We need the long bottom member for each side of a wheeled lab cart, 80 a year. Measure from its middle and its centreline.

A leg stands on top near each end, centred at 652.5 mm, 45 mm along the member and 90 mm across. Its foot has two M8 threads, 22.5 mm either side of the centreline. The screws have flanged button heads, 17.8 mm across, with a 5 mm hexagon socket. A bracket pair inside each leg needs M8 fixings at 603 mm, also 22.5 mm off centre.

Caster plates underneath cover the last 140 mm at each end and have 9 mm holes at 547 mm, 22.5 mm either side. A sheet shelf on top has 5.5 mm holes at 80, 240 and 400 mm each way, one row on the centreline and one 22.5 mm outward.

Each leg can bring down 800 N on an uneven floor. Indoor use; fitters must be able to move fittings later.

Most fixings lie 22.5 mm off the centreline, so I use 45 × 90 mm slotted 6063-T6 bar, laid flat. Its 10 mm slots run on exactly those lines and take nuts that slide. It is sawn to 1350 mm, flush with the legs' outer faces.

The leg screws sit with their flanges under the slot lips, in a room 20 mm wide. Their sockets then face down into the bar. Four 7 mm holes at 652.5 mm run through the cores from slot to slot, so that a 5 mm key, 5.8 mm across corners, reaches them from below. The caster plates cover these holes, so the leg screws are tightened before the plates go on, and a plate must come off to reach them again.

The inner shelf row falls between slots. There the profile has a rib 5.5 mm deep, and six M5 threads go straight into it, nearly seven turns each. The outer row uses slot nuts.

Apart from these ten holes the bar stays as bought.

CAD program (FreeCAD, mm):

```python
"""Lower rail, drawn upside down: legs and shelf stand on its -Z face. The origin is at the middle of the bar."""

import math
import FreeCAD as App
import Part
from FreeCAD import Vector

TAP_DRILL = {2.5: 2.05, 3: 2.5, 4: 3.3, 5: 4.2, 6: 5, 8: 6.8}
SIDES = (-1, 1)
CART_L = 1350
CELL, CORE_D, CORE_FLAT, PROFILE_R, PROFILE_WALL = 45, TAP_DRILL[8], 8, 3, 1.6  # catalogue profile 45 x 90, slot 10
SLOT_W, SLOT_LIP, SLOT_ROOM, PROFILE_WEB, PROFILE_CROWN, CROWN_RIB = 10, 3, 20, 1.4, 2, (9, 5.5)
SHELF_PITCH = 160
SHELF_STATIONS = 6
LEG_X = CART_L / 2 - CELL / 2


def four(a, b):
    return [(i * a / 2, j * b / 2) for i, j in ((-1, -1), (1, -1), (1, 1), (-1, 1))]


def row(pitch, count):
    return [(k - (count - 1) / 2) * pitch for k in range(count)]


def oblong(u0, u1, v0, v1, r):
    return [(u0, v0, r), (u1, v0, r), (u1, v1, r), (u0, v1, r)]


def mirrored(half):
    """A whole outline from its right half, which runs from bottom to top."""
    return half + [(-u, *rest) for u, *rest in reversed(half)]


def arcs(corners):
    """For each corner (u, v, radius) of an outline: where its rounding starts, its middle, its end and its centre."""
    found = []
    for k, (u, v, *r) in enumerate(corners):
        at = Vector(0, u, v)
        if not r:
            found.append((at, at, at, None))
            continue
        back, on = ((Vector(0, *corners[(k + step) % len(corners)][:2]) - at).normalize() for step in SIDES)
        half, inward = back.getAngle(on) / 2, (back + on).normalize()
        centre = at + inward * (r[0] / math.sin(half))
        found.append((at + back * (r[0] / math.tan(half)), centre - inward * r[0], at + on * (r[0] / math.tan(half)), centre))
    return found


def outline(corners):
    """The face within an outline of straight lines and rounded corners."""
    rounds, edges = arcs(corners), []
    for (start, middle, end, centre), following in zip(rounds, rounds[1:] + rounds[:1]):
        if centre is not None:
            edges.append(Part.Arc(start, middle, end).toShape())
        edges.append(Part.LineSegment(end, following[0]).toShape())
    return Part.Face(Part.Wire(edges))


def polar(r, degrees):
    return r * math.cos(math.radians(degrees)), r * math.sin(math.radians(degrees))


CORE_DIAGONAL = CORE_FLAT / math.sqrt(2)
CORE_EDGE = [(CORE_FLAT, 2 * CORE_DIAGONAL - CORE_FLAT), (CORE_DIAGONAL + PROFILE_WEB / 2, CORE_DIAGONAL - PROFILE_WEB / 2)]  # an octagon


def frame_slot(at, turn):
    """The corners of one 10 mm slot of the profile cell centred at y = at, in the face that looks toward turn degrees."""
    face, lip, room = CELL / 2, CELL / 2 - SLOT_LIP, SLOT_ROOM / 2
    half = [*CORE_EDGE, (room + PROFILE_WEB, room), (lip, room), (lip, SLOT_W / 2), (face, SLOT_W / 2)]
    c, s = (round(v) for v in polar(1, turn))
    return [(at + c * u - s * v, s * u + c * v) for u, v in [(u, -v) for u, v in reversed(half)] + half]


PROFILE_HALF = [*frame_slot(CELL / 2, 270), (CELL, -CELL / 2, PROFILE_R), *frame_slot(CELL / 2, 0), (CELL, CELL / 2, PROFILE_R),
                *frame_slot(CELL / 2, 90)]
PROFILE = mirrored(PROFILE_HALF)
VOID_IN, VOID_OUT = SLOT_ROOM / 2 + PROFILE_WALL, CELL / 2 - PROFILE_WALL
MIDDLE_VOID = [*[(CELL / 2 - u, v) for u, v in CORE_EDGE], (CELL / 2 - VOID_IN, VOID_IN - PROFILE_WEB),
               (CELL / 2 - VOID_IN, CELL / 2 - PROFILE_CROWN), (CROWN_RIB[0] / 2, CELL / 2 - PROFILE_CROWN),
               (CROWN_RIB[0] / 2, CELL / 2 - CROWN_RIB[1])]
PROFILE_VOIDS = [mirrored([(u, -v) for u, v in reversed(MIDDLE_VOID)] + MIDDLE_VOID),
                 *[oblong(i * (CELL / 2 + VOID_IN), i * (CELL / 2 + VOID_OUT), j * VOID_IN, j * VOID_OUT, 1.2) for i in SIDES
                   for j in SIDES]]
CORES = [(side * CELL / 2, 0) for side in SIDES]
KEY_HOLES = [Part.makeCylinder(7 / 2, 2 * CORE_FLAT, Vector(x, y, -CORE_FLAT))
             for x, y in four(2 * LEG_X, CELL)]  # a key reaches the leg screws through these
SHELF_X = row(SHELF_PITCH, SHELF_STATIONS)
SHELF_TAPS = [Part.makeCylinder(5 / 2, CROWN_RIB[1], Vector(x, 0, -CELL / 2)) for x in SHELF_X]


def frame_member(length, holes):
    """A length of the 45 x 90 profile along x."""
    along = Vector(length, 0, 0)
    voids = [outline(void).extrude(along) for void in PROFILE_VOIDS]
    cores = [Part.makeCylinder(CORE_D / 2, length, Vector(0, y, z), Vector(1, 0, 0)) for y, z in CORES]
    member = outline(PROFILE).extrude(along).cut(voids + cores)
    member.translate(Vector(-length / 2, 0, 0))
    return member.cut(holes)


result = frame_member(CART_L, KEY_HOLES + SHELF_TAPS)
Part.show(result)
```
